A spraying drone's arm folds sideways by 102 degrees, and this part is the outboard half of the joint; distances run outboard from the joint face. A 30 mm tube starts at 18 mm, with 3.2 mm rivets from above and below at 28 and 43 mm, and a union nut comes over the joint from the inboard half, its M39 × 1.5 thread reaching from 8 to 16.5 mm. The hinge is a shoulder screw in the plane of the face, 11.5 mm to one side of the axis: its 6 mm shoulder ends 6.3 mm below the axis, followed by 6 mm of M5 thread. The inboard half's 6 mm tongue lies on the axis with a 0.5 mm washer under it, and springs and the screw's head above. An 11 mm conduit comes through 5.5 mm to the other side of the axis. The rotor lifts 116 N at 297 mm, and 1,200 are needed a year.

Thread and socket must share one axis, with the joint face square to it, so the part is turned from 7075-T6 bar. The lug stands in the way of turning the face, which is milled along with the lug, its pocket and the offset bore.

The lug starts 3.5 mm below the axis, against the washer, and reaches 6.3 mm past the face. Its hole is 6 mm wide for the first 3.5 mm, then M5. The shoulder therefore stops 0.7 mm short of the step, and turning the screw sets the squeeze of the springs, which thread lock then keeps. Above the lug, a pocket 8.8 mm deep makes room for tongue, springs and head as the arm folds.

The M39 thread ends at 16.5 mm and stands proud of the 37.2 mm face flange, so the nut starts easily. The conduit gets a 15 mm bore with chamfered rims.

Behind the thread the body is 34 mm across. The tube sits 30 mm deep, bonded, with rivets at two stations to back up the bond.

The model, in CadQuery:

```python
"""Fold tip. z runs outboard from the joint face, x down from the tube's axis and y toward the hinge."""

import math
import cadquery as cq

LEAD_IN = 0.5
ARM_D = 30
FOLD_TIP_L = 48
FOLD_D = 34
FOLD_SOCKET = 30
FOLD_ANGLE = 102
FOLD_BORE, FOLD_BORE_Y, FOLD_BORE_CHAMFER = 15, -5.5, 1  # the leads' way lies far from the pin and clear of the pockets, so that they bend gently over a blunt rim
RIVET_HOLE = 3.3
TIP_RIVETS = (28, 43)
FLANGE_D = 37.2
FOLD_THREAD = 39
THREAD_SPAN = (9.5, 16.5)
PIN_D = 6
PIN_Y = 11.5
PIN_SEAT = 3.5
LUG_R, LUG_CHAMFER, TONGUE_W, POCKET_Y, POCKET_R = 6.3, 3.6, 6, 3.5, 2.2
LUG_ROOM = round((FLANGE_D / 2 - PIN_Y) * math.tan(math.radians(FOLD_ANGLE / 2)), 1)  # folded, the pocket's edge meets the tongue's back
FOLD_WASHER = (12, 0.5)
LUG_X = TONGUE_W / 2 + FOLD_WASHER[1]


def turned(profile):
    """A solid of revolution about z, from (radius, z) points."""
    return cq.Workplane("XZ").polyline(profile).close().revolve(360, (0, 0, 0), (0, 1, 0))


def fold_ends(length):
    """A fold half's profile from the flange's rim over the lug's end and the axis to the socket's outside."""
    socket, seat, r, flange, c = ARM_D / 2 + 0.05, length - FOLD_SOCKET, FOLD_D / 2, FLANGE_D / 2, LEAD_IN
    return [(flange, LUG_CHAMFER - LUG_R), (flange - LUG_CHAMFER, -LUG_R), (0, -LUG_R), (0, seat), (socket, seat),
            (socket, length - c), (socket + c, length), (r - c, length), (r, length - 3 * c)]


def fold_tip_profile():
    flange, crest, (t0, t1) = FLANGE_D / 2, FOLD_THREAD / 2, THREAD_SPAN
    return fold_ends(FOLD_TIP_L) + [(FOLD_D / 2, t1 + crest - FOLD_D / 2), (crest, t1), (crest, t0 + crest - flange), (flange, t0)]


bore, c, seat, y = FOLD_BORE / 2, FOLD_BORE_CHAMFER, FOLD_TIP_L - FOLD_SOCKET, PIN_Y - LUG_R

lug = cq.Workplane("XY", origin=(LUG_X, y, -LUG_R)).box(FLANGE_D, FLANGE_D, LUG_R, centered=False)
around_lug = cq.Workplane("XY").circle(FLANGE_D).extrude(-LUG_R).cut(lug)

# Room beside the lug, in which the other half swings.
pocket = (
    cq.Workplane("XY")
    .box(FLANGE_D, FLANGE_D, LUG_ROOM, centered=False)
    .edges("|Z")
    .fillet(POCKET_R)
    .translate((LUG_X - FLANGE_D, POCKET_Y, 0))
)

# the lug's edge toward the leads
lug_edge = (
    cq.Workplane("YZ")
    .polyline([(y, -LUG_R), (y + LUG_CHAMFER, -LUG_R), (y, LUG_CHAMFER - LUG_R)])
    .close()
    .extrude(FLANGE_D, both=True)
)

lead_way = turned(
    [(0, 0), (bore + c, 0), (bore, c), (bore, seat - c), (bore + c, seat), (0, seat)]
).translate((0, FOLD_BORE_Y, 0))

rivet_holes = (
    cq.Workplane("YZ")
    .pushPoints([(0, z) for z in TIP_RIVETS])
    .circle(RIVET_HOLE / 2)
    .extrude(FOLD_D, both=True)
)

pin_hole = (
    cq.Workplane("YZ", origin=(LUG_X, PIN_Y, 0))
    .circle(PIN_D / 2)
    .extrude(PIN_SEAT)
    .union(cq.Workplane("YZ", origin=(LUG_X, PIN_Y, 0)).circle(5 / 2).extrude(FLANGE_D - LUG_X))
)

result = (
    turned(fold_tip_profile())
    .cut(around_lug)
    .cut(pocket)
    .cut(lug_edge)
    .cut(lead_way)
    .cut(rivet_holes)
    .cut(pin_hole)
)
```
